Water and air leave a jet pump's diffuser downward under water, through a 16 mm opening, at about 30 L/min of water. Left free, the jet would strike the tank's floor, 76 mm below the shoulder on the diffuser's end, and make noise. Design a piece that breaks it up. It fixes to an M22 x 1.5 outside thread that runs 9 mm down from that shoulder, and is taken off by hand or spanner for cleaning. It must not throttle the flow, since back pressure costs vacuum. The water is at 6 to 25 °C with some ethanol. Two go in each machine, so 10,000 a year.

A slotted cup does it in one PP moulding. The middle of the jet meets a closed disc, 11 mm across, in the floor and turns out through six slots. The jet is 16 mm wide, though, so over a quarter of its section, about 56 of 201 mm², lies above the slots' ends in the floor and goes straight on down in six small streams.

The slots are 4 mm wide and 16 mm high, and run on through the floor. Together they open about 400 mm², twice the diffuser's outlet, so the water slows as it leaves. Because they reach the bottom edge, the tool forms them in a straight pull without side slides.

The cup is 28 mm high and ends 48 mm above the tank's floor, which leaves the streams room to spread. Its thread is 9.5 mm deep, a little more than the diffuser's, so the rim seats on the shoulder. The upper 9 mm is a hexagon, 28 mm across flats, for fingers or a spanner. How much noise it takes away has to be tested.

The part in build123d (millimetres):

```python
"""Silencer."""

import math
from build123d import *

DRAFT = 1
RIB = 2.2
JOINT_L = 9
SILENCER_THREAD = 22


def tan(degrees):
    return math.tan(math.radians(degrees))


def turned(points):
    """A round body from its outline (radius, z), closed along the axis."""
    with BuildPart() as body:
        with BuildSketch(Plane.XZ):
            with BuildLine():
                Polyline((0, points[0][1]), *points, (0, points[-1][1]), close=True)
            make_face()
        revolve(axis=Axis.Z)
    return body.part


def peg(d, z0, z1, lean=DRAFT):
    """A boss or cored hole that narrows from z0 to z1."""
    return turned([(d / 2, z0), (d / 2 - abs(z1 - z0) * tan(lean), z1)])


def hexagon(flats, z0, z1, lean=0):
    with BuildPart() as prism:
        with BuildSketch(Plane.XY.offset(z0)):
            RegularPolygon(flats / 2, 6, major_radius=False)
        extrude(amount=z1 - z0, taper=lean)
    return prism.part


def rib(a, b, z0, z1, width=RIB):
    """A drafted rib from a to b, with its root at z0."""
    with BuildPart() as wall:
        with BuildSketch(Plane.XY.offset(z0)):
            with Locations(Location(((a[0] + b[0]) / 2, (a[1] + b[1]) / 2), math.degrees(math.atan2(b[1] - a[1], b[0] - a[0])))):
                Rectangle(math.dist(a, b), width)
        extrude(amount=z1 - z0, taper=0.7)
    return wall.part


def basket(thread, height, slots, flats=0):
    """A slotted cup that screws on from below."""
    with BuildPart() as cup:
        add(peg(thread + 5.5, 0, -height, 3))
        if flats:
            add(hexagon(flats, 0, -JOINT_L, DRAFT))
        add(basket_room(thread, height), mode=Mode.SUBTRACT)
        with PolarLocations(0, slots):
            add(rib((thread / 4, 0), (thread, 0), -height, -JOINT_L - 3, 4), mode=Mode.SUBTRACT)
    return cup.part


def basket_room(thread, height):
    return turned([(thread / 2, 0), (thread / 2, -JOINT_L - 0.5), (thread / 2 - 1.5, 2.5 - height)])


SILENCER = (SILENCER_THREAD, 28)

result = basket(*SILENCER, 6, 28)
```
